One part is to give an outdoor keypad its twelve keys, all but the programming key lit, their return and the seal over its board. Datum in mm: x from centre, y from the keypad's lower edge, z from the wall.

- Board front and the fence round it: z 18.2. Fence 1.3 wide, outline 45.6 wide, y 35.8 to 112.3, top R52.8, lower corners R3.
- Panel: z 22 to 24. Digit openings 11.7x11.3, columns x -14/0/14, rows y 58/72/86 arched R600/280/150; "0" (-14,44); up/down x -5.85 to 19.85, y 44; program 19.1x8.5, y 104.2, R55; indicator 5x3, y 96.3.
- Shut cover: z 26.1.
- Diodes under 1 high: x ±7, y 51/65/79; (0,96.3). Pegs 2x0.8: (-14,101), (14,99).
- Two stacked 1.2 leads cross the fence in a 1.3 notch, x -18, floor z 12.5.
- Conductive pills 4x0.5 close the contacts.

Stroke 0.8 to 1.5, push 1 to 2.5 N. -20 to 60 °C; 300,000 yearly.

Silicone stays springy over the whole temperature range, and a translucent grade of 40 Shore A spreads the diodes' light. It is compression moulded over the pills, which bond as it cures.

Each key hangs on a web that slopes at 45 degrees, 0.42 mm thick on all but the up/down key. I estimate 1.6 N to fold it on a digit. On the up/down key the same web would take 2.7 N, which is slightly over the limit, so that key's web is 0.38 mm: even if the force falls only in step with the thickness, it is 2.7 x 0.38 / 0.42 = 2.4 N. Both keys are to be tested. Pills sit 1.0 mm above the board, one under each digit and two under each long key, so that a push at either end still makes contact.

The seal is the rim with a bead that narrows to a 0.3 mm crest. Free, it stands 4.8 mm above the fence; the panel leaves 3.8 mm, a squeeze of 21%.

Caps end at z 25.3, below the cover. Pockets 1 mm deep clear the diodes and join the keys, with a shallow channel to the programming key, so displaced air can move. A plug fills the lead notch down to the leads and presses 0.4 mm into the upper one. It can't reach the grooves beside and between the round leads, and alone would leave the seal open there. So, before the mat is laid, the notch is filled round both leads, from z 12.5 to 14.9, with neutral-cure silicone sealant, which adds a step to the assembly.

The model, in FreeCAD:

```python
"""Key mat. Its underside is at z 18.2, on the board and the fence; x, y and z are the keypad's."""

import FreeCAD as App
import Part
from FreeCAD import Vector
from math import atan2, cos, degrees, radians, sin, sqrt, tan

WIDTH, LENGTH, BOW, CORNER = 60, 119.5, 60, 10
PANEL_Z = 24
WALL, DRAFT = 2, 0.6
CEILING = PANEL_Z - WALL
PITCH = 14
KEY_W = 11.2
KEY_H = 10.8
KEY_R = 1.6
ROW_Y = 44
ROW_ARCH = (0, 600, 280, 150)
KEYS = {str(7 - 3 * row + column): ((column - 1) * PITCH - KEY_W / 2, (column - 1) * PITCH + KEY_W / 2, ROW_Y + (row + 1) * PITCH, KEY_H, ROW_ARCH[row + 1])
        for row in (2, 1, 0) for column in range(3)}
KEYS |= {"0": (-PITCH - KEY_W / 2, -PITCH + KEY_W / 2, ROW_Y, KEY_H, 0),
         "up-down": (-KEY_W / 2, PITCH + KEY_W / 2, ROW_Y, KEY_H, 0),
         "program": (-9.3, 9.3, 104.2, 8, 55)}
PILL_AT = {name: [((x0 + x1) / 2, y)] for name, (x0, x1, y, _, _) in KEYS.items()}
PILL_AT |= {"up-down": [(0, ROW_Y), (PITCH, ROW_Y)], "program": [(-5, 104), (5, 104)]}  # a long key has a pill under each half
PILL_SPOTS = sum(PILL_AT.values(), [])
KEY_TOP = 25.3
LAMP_Y = 96.3
LAMP = (2.4, 1.4)
FENCE_IN, FENCE_Y, FENCE_R, FENCE_T = 7.2, 35.8, 3, 1.3
BOARD_Z = 16.6
BOARD_T = 1.6
MAT_Z = BOARD_Z + BOARD_T
MAT_T, LED_ROOM, STROKE = 1.7, 1, 1
WEB_T, WEB_H, WEB_OUT, WEB_NECK = 0.42, 1.8, 1.3, 0.5  # in 40 Shore A about 1.6 N fold a digit's web
WIDE_WEB_T = 0.38  # the up/down key's web is longer: 2.7 N would fold it at 0.42, and 2.4 N at most do at 0.38
BEAD_TOP, SQUEEZE, LEAD_SQUEEZE = 0.3, 1, 0.4
PILL_D, PILL_T, PILL_CUP = 4, 0.5, 4.6
BACKLIGHTS = [(side * PITCH / 2, ROW_Y + (row + 0.5) * PITCH) for row in range(3) for side in (-1, 1)]
PEGS = [(-14, 101), (14, 99)]
PEG_HOLE = 2.2
LEAD_D = 1.2
LEAD_X = -18
LEAD_Z = 12.5


def line(x0, y0, x1, y1, z):
    return Part.makeLine(Vector(x0, y0, z), Vector(x1, y1, z))


def arc(x, y, r, start, end, z):
    """An arc about (x, y), between two angles in degrees."""
    return Part.makeCircle(r, Vector(x, y, z), Vector(0, 0, 1), start, end)


def stack(*sections):
    """A ruled loft through the sections."""
    return Part.makeLoft(list(sections), True, True)


def block(x0, x1, y0, y1, z0, z1, draft=DRAFT):
    """A rib or pocket of these sizes at z0, drafted toward z1."""
    def plan(inset, z):
        left, right, low, high = x0 + inset, x1 - inset, y0 + inset, y1 - inset
        return Part.makePolygon([Vector(left, low, z), Vector(right, low, z), Vector(right, high, z),
                                 Vector(left, high, z), Vector(left, low, z)])

    return stack(plan(0, z0), plan(abs(z1 - z0) * tan(radians(draft)), z1))


def key_plan(key, grow, z):
    x0, x1, y, height, arch = key
    left, right, r = x0 + KEY_R, x1 - KEY_R, KEY_R + grow
    x0, x1, half = x0 - grow, x1 + grow, height / 2 + grow
    hub = y - arch

    def corner(x, side):
        """The y of a round corner's centre, and its bearing from the hub of the arch."""
        reach = arch + side * (height / 2 - KEY_R)
        if not arch:
            return y + reach, 90
        up = sqrt(reach ** 2 - x ** 2)
        return hub + up, degrees(atan2(up, x))

    (y_tr, tr), (y_tl, tl) = corner(right, 1), corner(left, 1)
    (y_br, br), (y_bl, bl) = corner(right, -1), corner(left, -1)
    if arch:
        top = arc(0, hub, arch + half, tr, tl, z)
        bottom = arc(0, hub, arch - half, br, bl, z)
    else:
        top = line(right, y + half, left, y + half, z)
        bottom = line(left, y - half, right, y - half, z)
    return Part.Wire([
        arc(right, y_tr, r, 0, tr, z),
        top,
        arc(left, y_tl, r, tl, 180, z),
        line(x0, y_tl, x0, y_bl, z),
        arc(left, y_bl, r, 180, 180 + bl, z),
        bottom,
        arc(right, y_br, r, 180 + br, 360, z),
        line(x1, y_br, x1, y_tr, z),
    ])


def oval(axes, grow, z):
    return Part.Wire([Part.Ellipse(Vector(0, LAMP_Y, z), axes[0] + grow, axes[1] + grow).toShape()])


def inner_plan(inset, z):
    """The outline of fence, mat and board."""
    half, low, r = WIDTH / 2 - FENCE_IN - inset, FENCE_Y + inset, FENCE_R - inset
    # the bowed end is an arc about (0, hub), and its round corners are arcs about (+-x, hub + y)
    hub, x, bow = LENGTH - BOW, WIDTH / 2 - CORNER, BOW - FENCE_IN - inset
    y = sqrt((BOW - CORNER) ** 2 - x ** 2)
    end = degrees(atan2(y, x))
    return Part.Wire([
        line(r - half, low, half - r, low, z),
        arc(half - r, low + r, r, 270, 360, z),
        line(half, low + r, half, hub + y, z),
        arc(x, hub + y, half - x, 0, end, z),
        arc(0, hub, bow, end, 180 - end, z),
        arc(-x, hub + y, half - x, 180 - end, 180, z),
        line(-half, hub + y, -half, low + r, z),
        arc(r - half, low + r, r, 180, 270, z),
    ])


def lead_notch(z):
    """Both leads cross the fence in this notch, and a plug of the mat fills it down to them and presses on them; sealant fills the grooves round them"""
    return block(LEAD_X - LEAD_D / 2 - 0.05, LEAD_X + LEAD_D / 2 + 0.05, FENCE_Y - 0.5, FENCE_Y + FENCE_T + 0.5, MAT_Z, z)


def mat_form():
    base, top, crest = MAT_Z + MAT_T, CEILING + SQUEEZE, (FENCE_T - BEAD_TOP) / 2
    # the seal bead stands over the fence, and is drawn at its free height
    form = stack(inner_plan(0, MAT_Z), inner_plan(0, base), inner_plan(crest, top))
    form = form.cut(stack(inner_plan(FENCE_T, base), inner_plan(crest + BEAD_TOP, top)))
    for key in KEYS.values():  # the web rises to a neck under the cap, which strips from the mould
        cap = stack(key_plan(key, WEB_OUT, base), key_plan(key, -WEB_NECK, base + WEB_H), key_plan(key, 0, CEILING + 0.4), key_plan(key, -0.05, KEY_TOP))
        cap_top = max(cap.Faces, key=lambda face: face.CenterOfMass.z)
        form = form.fuse(cap.makeFillet(0.6, cap_top.Edges))
    return form.fuse(stack(oval(LAMP, 0, base), oval(LAMP, -0.05, PANEL_Z - 0.2)))


base, pill = MAT_Z + MAT_T, MAT_Z + STROKE
rise = atan2(WEB_H, WEB_OUT + WEB_NECK)
mat = mat_form()
for name, key in KEYS.items():
    web = WIDE_WEB_T if name == "up-down" else WEB_T
    foot, head, roof = WEB_OUT - web / sin(rise), -WEB_NECK - web * sin(rise), base + WEB_H - web * cos(rise)
    mat = mat.cut(stack(key_plan(key, foot + 0.05, MAT_Z), key_plan(key, foot, base), key_plan(key, head, roof)))

# each pill lies in a cup of the mould, and bonds to the tip of its post as the mat cures
post_h = base + WEB_H - pill  # up into the cap
post_r = PILL_CUP / 2 + post_h * tan(radians(12))
mat = mat.multiFuse([Part.makeCone(PILL_CUP / 2, post_r, post_h, Vector(x, y, pill)) for x, y in PILL_SPOTS])
mat = mat.cut([Part.makeCylinder(PILL_D / 2, PILL_T, Vector(x, y, pill)) for x, y in PILL_SPOTS])

# each diode's pocket opens into the keys round it, for light and air
pockets = [Part.makeBox(3.6, 4.2, LED_ROOM, Vector(x - 3.6 / 2, y - 4.2 / 2, MAT_Z)) for x, y in BACKLIGHTS]
slot_x, slot_r = (3.4 - 1.8) / 2, 1.8 / 2
slot = Part.Wire([
    line(-slot_x, LAMP_Y - slot_r, slot_x, LAMP_Y - slot_r, MAT_Z),
    arc(slot_x, LAMP_Y, slot_r, -90, 90, MAT_Z),
    line(slot_x, LAMP_Y + slot_r, -slot_x, LAMP_Y + slot_r, MAT_Z),
    arc(-slot_x, LAMP_Y, slot_r, 90, 270, MAT_Z),
])
pockets.append(Part.Face(slot).extrude(Vector(0, 0, LED_ROOM)))
pockets += [Part.makeCylinder(PEG_HOLE / 2, LED_ROOM, Vector(x, y, MAT_Z)) for x, y in PEGS]
mat = mat.cut(pockets)
mat = mat.cut(block(3, 4.5, KEYS["2"][2] + PILL_D, KEYS["program"][2], MAT_Z, MAT_Z + 0.4))  # air channel to the program key
plug = lead_notch(LEAD_Z + 2 * LEAD_D - LEAD_SQUEEZE).common(block(-WIDTH, WIDTH, FENCE_Y + 0.1, FENCE_Y + FENCE_T, MAT_Z, LEAD_Z))
mat = mat.fuse(plug)

result = mat.removeSplitter()
Part.show(result)
```
